Two identical halves close on the plane z = 0 to form the body of a robot's gripper, two a year, outdoors. With x along the tool, it bolts to a flange at x = 150 by four M4 screws on a 31.5 mm circle; 6 mm pins at (177, ±29) and (215, ±21) carry links 5 mm thick that swing outwards in the plane, with up to 1,000 N on a pin. On the axis lie an M6 screw with a nut 16 × 25 × 10 mm, whose middle travels from x = 168 to 186, a collar from 194 to 204, a thrust bearing 16 mm across and 5 long that pushes towards +x with 800 N, and a gearmotor from 213 to 258 with a 25 mm square gear case, which must not turn but needs 0.8 mm of float each way.

All the moving pieces lie in one plane, so I split the body there: everything drops into one half and the other closes it. Both come from the same file, each with screw heads on one side and pilot holes on the other. For two pieces full of pockets, sintered PA12 needs no tooling.

Each half is 17 mm thick and gives up 2.75 mm for the links. The motor's pocket is 25.4 mm square and longer than the gear case by the float, so it holds torque and nothing else.

The screw's thrust lands on a 3 mm wall behind the bearing. On the ring between 12.6 and 16 mm, 800 N is about 10 MPa, which PA12 carries. The pins' holes are blind and reamed 0.03 mm tight. With 10.25 mm of each pin bearing in each half, 500 N makes about 8 MPa. Heat-set inserts in the rear face take the flange's M4 screws, and a slot behind the motor lets its leads out.

CAD program (CadQuery, mm):

```python
"""Gripper half. Two alike close on z = 0: each has the screws' heads at +y and their pilots at -y."""

from math import asin, cos, degrees, radians, sin
import cadquery as cq

BOTH = (1, -1)
NYLON_TIGHT = 0.03


def sind(angle):
    return sin(radians(angle))


def cosd(angle):
    return cos(radians(angle))


def polar(r, angle):
    return r * cosd(angle), r * sind(angle)


def circle_of(diameter, count, first=0):
    return [polar(diameter / 2, first + 360 * k / count) for k in range(count)]


GRIP_BEARING_OUTSIDE, GRIP_BEARING_WIDTH = 16, 5  # thrust bearing F8-16M
PLATE = 5
TOOL_FACE = 150
TOOL_CIRCLE = 31.5  # circle of ISO 9409-1-31.5
CRANK_PIVOT = (177, 29)
GUIDE_PIVOT = (215, 21)
LINK = 60
LINK_ANGLE = 49
PIN = 6
LINK_GAP = PLATE + 0.5
JAW, JAW_OPEN = 30, 40  # each pad from the middle: as it stands, and fully open
TAIL = 20
TAIL_ANGLE = -131
LINK_SHUT, LINK_OPEN = (degrees(asin(sind(LINK_ANGLE) + (y - JAW) / LINK)) for y in (0, JAW_OPEN))
NUT_SHUT, NUT_OPEN = (CRANK_PIVOT[0] + TAIL * cosd(a + TAIL_ANGLE) for a in (LINK_SHUT, LINK_OPEN))
NUT_LENGTH = 16
NUT_WIDTH = 25
NUT_THICK = 10
LEAD_D = 6
OVERTRAVEL = 0.8  # of the nut once the pads have met: it takes up the pins' play, so that thin things are gripped too
NUT_WALL, COLLAR_AT, COLLAR = NUT_SHUT - NUT_LENGTH / 2 - OVERTRAVEL, NUT_OPEN + NUT_LENGTH / 2, 10
LEAD_THREAD = 39  # greased at assembly with lithium EP 2, as are the slots of the nut and the thrust bearing
GRIP_MOTOR = 25
GRIP_GEARBOX = 19
GRIP_MOTOR_LENGTH = 45
GRIP_WALL = 3  # behind the bearing, which takes the closing thrust; the screw's greased tip takes that of opening
GRIP_POCKET = GRIP_MOTOR + 0.4  # square: the motor's gear case slides in it but can't turn
GRIP_FLOAT = 0.8  # of the motor along its pocket, each way: more than the screw's end play, so that its shaft carries torque only
GRIP_FACE = COLLAR_AT + COLLAR + GRIP_BEARING_WIDTH + GRIP_WALL + GRIP_FLOAT
PALM_THICK, PALM_OUTLINE = 17, [(TOOL_FACE, 25), (168, 39), (215, 34), (268, 21)]
PALM_SCREWS, PALM_SCREW_SEAT, PALM_PIN_LENGTH = ((156, 20), (254, 17)), 11, 26
PALM_PIN_DEPTH = PALM_PIN_LENGTH / 2 + 0.5
PALM_LEAD_AT, PALM_LEAD_SLOT = GRIP_FACE + GRIP_MOTOR_LENGTH + 3.5, (7, 16)  # room behind the motor for its tags, and a way out for its leads
PALM_INSERTS = circle_of(TOOL_CIRCLE, 4, 45)[:2]
PALM_PIN_HOLES = [(x, s * y) for x, y in (CRANK_PIVOT, GUIDE_PIVOT) for s in BOTH]


def block(x, width, height):
    """A box between two values of x, centred on y = 0 and standing on z = 0."""
    return cq.Workplane("XY", origin=(x[0], 0, 0)).box(x[1] - x[0], width, height, centered=(False, True, False))


def rod(d, x, length):
    """A cylinder along the screw's axis."""
    return cq.Workplane("YZ", origin=(x, 0, 0)).circle(d / 2).extrude(length)


def drill(points, d, depth, z=0):
    return cq.Workplane("XY", origin=(0, 0, z)).pushPoints(points).circle(d / 2).extrude(depth)


nose, seat = PALM_OUTLINE[-1][0], COLLAR_AT + COLLAR
half = (
    cq.Workplane("XY")
    .polyline([(x, -y) for x, y in PALM_OUTLINE] + PALM_OUTLINE[::-1])
    .close()
    .extrude(PALM_THICK)
    .edges("|Z and (not <X)")
    .fillet(8)
    .faces(">Z")
    .edges("not <X")
    .chamfer(2)
)

# room for the links to swing
sweep_room = [(NUT_WALL + 2, 45), (nose, 45), (nose, 24), (246, 21), (220, 13.6), (COLLAR_AT, 13.6)]
half = half.cut(
    cq.Workplane("XY")
    .polyline(sweep_room + [(x, -y) for x, y in sweep_room[::-1]])
    .close()
    .extrude(LINK_GAP / 2)
)

half = (
    half.cut(block((NUT_WALL, COLLAR_AT + 0.5), NUT_WIDTH + 0.5, NUT_THICK / 2 + 0.25))
    .cut(rod(LEAD_D + 0.6, COLLAR_AT - LEAD_THREAD - 0.5, LEAD_THREAD))
    .cut(rod(12.6, COLLAR_AT, GRIP_FACE - COLLAR_AT))
    .cut(rod(GRIP_BEARING_OUTSIDE + 0.1, seat - 0.5, GRIP_BEARING_WIDTH + 0.5))
    .cut(block((GRIP_FACE - GRIP_FLOAT, GRIP_FACE + GRIP_GEARBOX + GRIP_FLOAT), GRIP_POCKET, GRIP_POCKET / 2))
    .cut(rod(GRIP_MOTOR - 0.4, GRIP_FACE + GRIP_GEARBOX, GRIP_MOTOR_LENGTH - GRIP_GEARBOX + PALM_LEAD_SLOT[0]))
)

lead_slot = (
    cq.Workplane("XY", origin=(PALM_LEAD_AT, 0, 0))
    .rect(PALM_LEAD_SLOT[0] - 1, PALM_LEAD_SLOT[1])
    .extrude(PALM_THICK)
    .edges("|Z")
    .fillet(2)
)
half = half.cut(lead_slot)

pin_d = PIN - NYLON_TIGHT
pin_hole = (
    cq.Workplane("XZ")
    .polyline([(0, 0), (pin_d / 2, 0), (pin_d / 2, PALM_PIN_DEPTH), (0, PALM_PIN_DEPTH + 0.3 * pin_d)])
    .close()
    .revolve(360, (0, 0, 0), (0, 1, 0))
)
for x, y in PALM_PIN_HOLES:
    half = half.cut(pin_hole.translate((x, y, 0)))

half = (
    half.cut(drill(PALM_SCREWS, 3.2, PALM_THICK))
    .cut(drill(PALM_SCREWS, 6.2, PALM_THICK, PALM_SCREW_SEAT))
    .cut(drill([(x, -y) for x, y in PALM_SCREWS], 2.3, 10))
    .cut(cq.Workplane("YZ", origin=(TOOL_FACE, 0, 0)).pushPoints(PALM_INSERTS).circle(5 / 2).extrude(10))
)

result = half
```
